Job: separate the 120 V winding of a transformer from the two 12 V windings wound directly over it.

Measured from the coil's axis and the lower flange, the surface to cover is 61 x 49.4 mm with 10 mm corners and 42.1 mm high. Its top and bottom 4.2 mm are solid insulation, the rest is 0.79 mm enamelled wire. On the +x side, from x = 16 outward, a 0.5 mm insulating sheet lies under the upper flange and touches this surface.

The 12 V wire is 1.6 mm thick and pulled tight round the corners. The test is 1,500 V AC for 60 s, and creepage round the ends must reach 4 mm. The windings run up to 105 °C and are varnished afterwards. The core window is nearly full, so thickness costs copper. Yearly need: 30,000.

The layer has to stand 1,500 V after heavy wire has been pulled over it, in as little depth as possible. Several turns of film and paper tape do that: the film holds the voltage, the paper resists the wire and takes up varnish. It is wound on the winding machine, so it needs no tool of its own.

Total thickness is 0.4 mm, which makes the outside 61.8 x 50.2 mm. Overlapping turns mean that a pinhole in one is covered by the next.

It runs the full 42.1 mm from flange to flange, over the solid ends as well as the wire. Under the insulating sheet it stops 0.5 mm lower, so that the sheet lies flat. The path there is 3.7 mm along the solid end plus 0.4 mm over the edge, 4.1 mm in all.

CAD program (FreeCAD, mm):

```python
"""Barrier."""

import FreeCAD as App
import Part
from FreeCAD import Vector

PRIMARY = (30.5, 24.7, 10)
BARRIER_T = 0.4
BARRIER = tuple(size + BARRIER_T for size in PRIMARY)
COIL_H = 42.1
PAPER_T = 0.5
COVER_BACK, COVER_FRONT, COVER_W = 16, 43, 56
COVER_Z = COIL_H - PAPER_T


def outline(half_l, half_w, radius):
    """One turn of the coil."""
    x, y = half_l - radius, half_w - radius
    up = Vector(0, 0, 1)
    return Part.Face(Part.Wire([
        Part.makeCircle(radius, Vector(x, y, 0), up, 0, 90),
        Part.makeLine(Vector(x, half_w, 0), Vector(-x, half_w, 0)),
        Part.makeCircle(radius, Vector(-x, y, 0), up, 90, 180),
        Part.makeLine(Vector(-half_l, y, 0), Vector(-half_l, -y, 0)),
        Part.makeCircle(radius, Vector(-x, -y, 0), up, 180, 270),
        Part.makeLine(Vector(-x, -half_w, 0), Vector(x, -half_w, 0)),
        Part.makeCircle(radius, Vector(x, -y, 0), up, 270, 360),
        Part.makeLine(Vector(half_l, -y, 0), Vector(half_l, y, 0)),
    ]))


def band(outside, inside, height):
    """A layer of the coil between two outlines."""
    return outside.extrude(Vector(0, 0, height)).cut(inside.extrude(Vector(0, 0, height)))


def make_slot_cover():
    """The insulating sheet under the upper flange, cut out round the surface to cover."""
    cover = Part.makeBox(COVER_FRONT - COVER_BACK, COVER_W, PAPER_T, Vector(COVER_BACK, -COVER_W / 2, 0))
    return cover.cut(outline(*PRIMARY).extrude(Vector(0, 0, PAPER_T)))


result = band(outline(*BARRIER), outline(*PRIMARY), COIL_H).cut(make_slot_cover().translated(Vector(0, 0, COVER_Z)))
Part.show(result)
```
